Every tool on our welding robot bolts to this flange, and it also closes the arm's end. It must present ISO 9409-1-50-4-M6: four M6 on Ø50, a centring recess of Ø31.5, a Ø63 rim and a 6 mm dowel hole at 45° between the threads, on the same circle.

Measure from the tool face into the arm. The aluminium drum behind it has its front edge at 8 mm and a seat of Ø92 at 15 mm. The seat surrounds a Ø74 opening and has six M4 threads on Ø82 in an 11 mm wall. Nothing of the flange outside the Ø63 rim may stand above the drum's edge.

The flange carries 10 kg besides a torch, and up to 82 N m of peak torque about its axis. Tools are changed often. Water must not pass, to IP67, and spatter lands on it. We need 1,000 a year.

Threads that are used again and again, and a centring bore that must not wear, call for steel. C45 bar is turned in two settings, drilled, and nickel plated against rust.

A plate 7 mm thick fills the drum's seat with 0.04 mm of play, set in sealant. The Ø63 boss rises 8 mm from it to the tool face. Six M4 heads sink flush in 4 mm counterbores, with 3 mm of steel under them. At about 4 kN each, friction holds 6 × 4,000 × 0.15 × 0.041 ≈ 148 N m, against the 82 N m peak.

All tool holes are blind, and the M4 screws are set with threadlocker, so water finds no open path. The M6 threads are 10 mm deep, and about 2 mm of steel remains behind their drill points. The centring recess is 6 mm deep.

A pocket of Ø40 × 5 mm in the back takes out about 50 g and leaves a 4 mm web.

The model, in build123d:

```python
"""Tool flange. Here z runs outward along the arm's last axis: the tool face is at z = 84, the drum's edge at 76 and its seat at 69."""

import math
from build123d import *

FLANGE_REACH = 170
RING_AT = dict(S=168, L=102, U=90, R=103, B=72, T=88)  # middle of each joint's seam, along its axis
RING_W = 6
SEAM = 0.5  # running gap between two links
PITCH = {3: 0.5, 4: 0.7, 5: 0.8, 6: 1, 9: 0.75, 10: 1, 12: 1}  # M9 to M12 are the fine threads of unions, plugs, sockets and buttons
CLEAR = {3: 3.4, 4: 4.5, 5: 5.5, 6: 6.6, 12: 13.5}
PLAY = 0.04  # of pilots and bonded seats
LEAD_IN = 0.5
BOLT_START = 15
BACK_WALL = 8.5
BRAKE_T = 14
ENCODER_T = 8
SEAL_W = 6
TRACK_NOSE = (0.6, 2)
COLLAR_H = 6
BOARD_LIFT = 8
CLIP_REACH = 11


class Drive:
    """One size of joint cartridge: catalogue sizes, and the levels along its axis that follow from them."""

    def __init__(self, **sizes):
        vars(self).update(dict(rim_start=BOLT_START, loose_spigot=False, post_at=(sizes["socket_r"] - 4, CLIP_REACH)) | sizes)
        self.input_z = self.output_z + 1 - self.length
        self.stack_top = -self.depth - 2 - self.overhang
        self.stack_low = self.stack_top - self.stack
        self.wall_z = self.stack_low - self.overhang - 1.5
        self.back_z = self.wall_z - BACK_WALL
        self.encoder_z = self.back_z - BRAKE_T
        self.rear_z = self.encoder_z - ENCODER_T
        self.seat_low = -self.carrier_t - self.seat_t
        self.seat_thread = self.bolt_l - self.flange_t - self.carrier_t + 4.5 * PITCH[self.bolt]
        self.mouth_z = self.ring_z + RING_W / 2 + SEAM
        self.spigot_top = self.ring_z + RING_W / 2 + SEAL_W + TRACK_NOSE[1]
        self.well_top = self.ring_z - RING_W / 2 if self.loose_spigot else self.spigot_top
        self.rim_thread = self.rim_l - self.sensor_rim + 2.5 * PITCH[self.screw]
        self.sensor_z = self.output_z + self.sensor_t
        self.ledge_z = self.sensor_z + self.ledge_t
        self.board_z = self.sensor_z + BOARD_LIFT
        self.hub_start = 180 / self.hub_n
        self.tube_top = self.sensor_z + COLLAR_H - 2


SMALL = Drive(  # axes R, B and T
    name="Small", size=20, ratio=100, flange_d=95, flange_t=8, pcd=84, bolt=3, bolt_l=20, body_d=74, depth=25.5, output_z=19, length=51.5,
    bore=21, shaft_d=26, output_d=62, hub_pcd=46, hub_n=8, screw=4, screw_l=16, input_d=34, input_pcd=27.5, input_screw=3,
    motor_d=70, stack=10, overhang=5, gap_d=51, rotor_bore=42, rim=2, socket_r=30, bearing=(40, 52), tail_d=38, hollow_d=34, brake_d=72, brake_pcd=62,
    carrier_t=4, pilot_d=78, can_d=76, seat_t=13, ring_z=2, spigot_d=102, seal_d=110, tube_d=19, post_at=(25, 10),
    sensor_d=94, sensor_pcd=84, rim_l=20, sensor_t=11, sensor_rim=9, window=(28, 38), spoke_w=1.3, spoke_r=1.8, ledge_d=76, ledge_t=9)
DRUM_TOP = 76
PLATE_D, PLATE_T, PLATE_PCD = 92, 7, 82
FACE_Z = FLANGE_REACH - RING_AT["T"] + SMALL.ring_z
TOOL_D, TOOL_PCD, TOOL_BORE, TOOL_RECESS, TOOL_DOWEL = 63, 50, 31.5, 6, 6  # ISO 9409-1-50-4-M6
FLANGE_POCKET = (40, 5)  # in its back


def polar(radius, angle):
    return radius * math.cos(math.radians(angle)), radius * math.sin(math.radians(angle))


def circle_of(pcd, count, start=0):
    return [polar(pcd / 2, start + 360 * k / count) for k in range(count)]


def turned(profile, plane=Plane.XY):
    """A solid of revolution through (diameter, z) corners; a third number is the radius of the arc that leads to that corner."""
    with BuildPart() as solid:
        with BuildSketch(Plane.XZ):
            with BuildLine():
                for a, b in zip(profile, profile[1:] + profile[:1]):
                    ends = (a[0] / 2, a[1]), (b[0] / 2, b[1])
                    RadiusArc(*ends, b[2]) if len(b) > 2 else Line(*ends)
            make_face()
        revolve(axis=Axis.Z)
    return plane * solid.part


def sleeve(outer, inner, low, high, plane=Plane.XY):
    return turned([(inner, low), (outer, low), (outer, high), (inner, high)], plane)


def drilled(plane, points, d, depth):
    """Holes down from a plane."""
    return [plane * Pos(*p) * sleeve(d, 0, -depth, 0) for p in points]


def tapped(plane, points, d, depth):
    """Blind threads down from a plane; the tap drill goes two pitches further."""
    core, end = d - PITCH[d], depth + 2 * PITCH[d]
    hole = turned([(0, 0), (d, 0), (d, -depth), (core, -depth), (core, -end), (0, -end - 0.18 * core)])
    return [plane * Pos(*p) * hole for p in points]


def flange_profile():
    plate, boss, low, floor = PLATE_D - PLAY, TOOL_D - 0.02, DRUM_TOP - PLATE_T, FACE_Z - TOOL_RECESS
    return [(0, low + FLANGE_POCKET[1]), (FLANGE_POCKET[0], low + FLANGE_POCKET[1]), (FLANGE_POCKET[0], low), (plate - 1, low), (plate, low + LEAD_IN), (plate, DRUM_TOP),
            (boss, DRUM_TOP), (boss, FACE_Z - LEAD_IN), (boss - 1, FACE_Z), (TOOL_BORE + 1, FACE_Z), (TOOL_BORE, FACE_Z - LEAD_IN), (TOOL_BORE, floor), (0, floor)]


face = Plane.XY.offset(FACE_Z)
with BuildPart() as flange:
    add(turned(flange_profile()))
    with Locations((0, 0, DRUM_TOP)):
        with PolarLocations(PLATE_PCD / 2, 6):
            CounterBoreHole(CLEAR[4] / 2, 3.75, 4)
    add(tapped(face, circle_of(TOOL_PCD, 4), 6, 10), mode=Mode.SUBTRACT)
    add(drilled(face, [polar(TOOL_PCD / 2, 45)], TOOL_DOWEL, 8), mode=Mode.SUBTRACT)

result = flange.part
```
